The air shower's ceiling also closes the roof space above both doors. It is wiped with 70% alcohol.

Datum: middle of the underside, x across, y toward the exit. The outline is 1400 x 1500 mm, and foam seals the exit end into a wall.
- Below: two welded side cases, M8 bolts at x ±460 and ±640, y ±560. They run on into roof beams; lifting pulls each with 625 N.
- Below: door-stop tubes along y ±686, each taking 430 N along y from a lock 41 mm down. A cable leaves each at x -180 through a grommet 18 mm wide.
- Lamps: bodies of 86 mm at y ±340, three M4 screws at radius 53.
- Cable grommets for 40 mm holes: (-550, ±250) and (550, -250).
- Above: a lid, underside at 78.8 mm, M5 screws at x ±200 and ±600, 17 mm from each end.

300 a year.

I make ceiling and both end faces from one sheet, so there is no seam over the booth to collect dust. It is 1.21 mm stainless 304, which bears the alcohol without paint. The blank is laser cut and has four bends, so it needs no tool of its own.

Each end folds up 78.8 mm as the face over a door, then 28 mm inward as a lip for the lid. The lips have 6.4 mm holes for self-clinching M5 nuts. The upright faces, 64 mm from the door stops, stiffen the sheet against the locks' tilt of 430 N x 41 mm = 18 N m.

The bolt holes are 11 mm for M8, because welded cases never match exactly. The roof can shift by 1.5 mm to suit. Lamp holes are 87 mm, and 28 mm holes clear the grommets of the door cables. The outer cut edges are broken by 0.3 mm, since hands meet them.

The model, in build123d:

```python
"""Roof pan. The ceiling, folded up at both ends into the fascias over the doors."""

import math
from build123d import *

SKIN = 1.21
EDGE_BREAK = 0.3
WIDE = {4: 5, 5: 6.5, 6: 7.5, 8: 11, 12: 16}  # clearance holes that meet a welded frame
CLINCH = {4: (5.4, 7.9, 2), 5: (6.4, 8.7, 2), 6: (8.7, 11, 4)}  # hole, body, height
GROMMET_SMALL, GROMMET_LARGE = 14, 40
WIDTH = 1400
DEPTH = 1500
ROOF_H = 80
CASE_W = 300
WALL_X = WIDTH / 2 - CASE_W
CASE_X = WALL_X + CASE_W / 2
ANCHOR_Y = 560
CASE_BOLTS = [(x, y) for x in (-90, 90) for y in (-ANCHOR_Y, ANCHOR_Y)]  # about the middle of a case
RISER_Y = 250  # cable holes to the roof
ROOF_LIP = 28
LID_SCREW_EDGE = 17
LID_SCREW_PITCH = 400
LID_ROW = [(k - 1.5) * LID_SCREW_PITCH for k in range(4)]
LID_END_SCREWS = [(x, k * (DEPTH / 2 - LID_SCREW_EDGE)) for x in LID_ROW for k in (-1, 1)]
RISERS = [(-CASE_X, -RISER_Y), (-CASE_X, RISER_Y), (CASE_X, -RISER_Y)]
LAMP_Y = 340
LAMP_BODY = 86
LAMP_SCREW_R = 53
DOOR_T = 40
STOP_W = 40
SEAL_GAP = 4
STOP_DEEP = DOOR_T + SEAL_GAP + STOP_W / 2
HEAD_CABLE_X = -180


def sheet_section(points, t, radii=None):
    """The section of a bent sheet. The points are the sharp corners of one face, and the metal lies to their left."""
    points = [Vector(*p) for p in points]
    ways = [(b - a).normalized() for a, b in zip(points, points[1:])]
    lefts = [Vector(-w.Y, w.X) for w in ways]
    with BuildSketch() as section:
        with BuildLine():
            for face in (0, t):
                last = points[0] + lefts[0] * face
                for k, corner in enumerate(points[1:-1]):
                    inner = radii[k] if radii else t
                    reach = inner + t if ways[k].cross(ways[k + 1]).Z > 0 else -inner
                    middle = (lefts[k] + lefts[k + 1]).normalized()
                    centre = corner + middle * (reach / middle.dot(lefts[k]))
                    arc = [centre + way * (face - reach) for way in (lefts[k], middle, lefts[k + 1])]
                    Line(last, arc[0])
                    ThreePointArc(*arc)
                    last = arc[2]
                Line(last, points[-1] + lefts[-1] * face)
            for k in (0, -1):
                Line(points[k], points[k] + lefts[k] * t)
        make_face()
    return section.sketch


def cut_edges(part, t):
    """The edges round the outline of a bent sheet, on both its faces."""
    cut = [face for face in part.faces() if any(math.isclose(edge.length, t) for edge in face.edges())]
    return [edge for face in cut for edge in face.edges() if not math.isclose(edge.length, t)]


def fold(plane, points, t, length, radii=None, edge_break=0):
    """A length of bent sheet, half of it to each side of the plane."""
    if edge_break:
        with BuildPart() as strip:
            fold(plane, points, t, length, radii)
            chamfer(cut_edges(strip.part, t), edge_break)
        add(strip.part)
    else:
        extrude(plane.offset(-length / 2) * sheet_section(points, t, radii), length, dir=plane.z_dir)


def holes(plane, spots, d, reach=5):
    """Round holes at the spots of a plane, as deep as the reach to each side of it."""
    with Locations(*[plane * Pos(*spot) for spot in spots]):
        Cylinder(d / 2, 2 * reach, mode=Mode.SUBTRACT)


def on_circle(radius, count, start=0):
    return [(radius * math.cos(a), radius * math.sin(a)) for a in (math.radians(start + 360 * k / count) for k in range(count))]


def shifted(spots, u, v):
    return [(a + u, b + v) for a, b in spots]


LAMP_SCREWS = on_circle(LAMP_SCREW_R, 3)
edge_break = EDGE_BREAK

end, top = DEPTH / 2, ROOF_H - SKIN
with BuildPart() as roof:
    fold(Plane.YZ, [(ROOF_LIP - end, top), (-end, top), (-end, 0), (end, 0), (end, top), (end - ROOF_LIP, top)], SKIN, WIDTH, edge_break=edge_break)
    for k in (-1, 1):
        holes(Plane.XY, shifted(CASE_BOLTS, k * CASE_X, 0), WIDE[8])
        holes(Plane.XY, [(0, k * LAMP_Y)], LAMP_BODY + 1)
        holes(Plane.XY, shifted(LAMP_SCREWS, 0, k * LAMP_Y), CLINCH[4][0])
        holes(Plane.XY, [(HEAD_CABLE_X, k * (DEPTH / 2 - STOP_DEEP))], 2 * GROMMET_SMALL)
    holes(Plane.XY, RISERS, GROMMET_LARGE)
    holes(Plane.XY.offset(top), LID_END_SCREWS, CLINCH[5][0])

result = roof.part
```
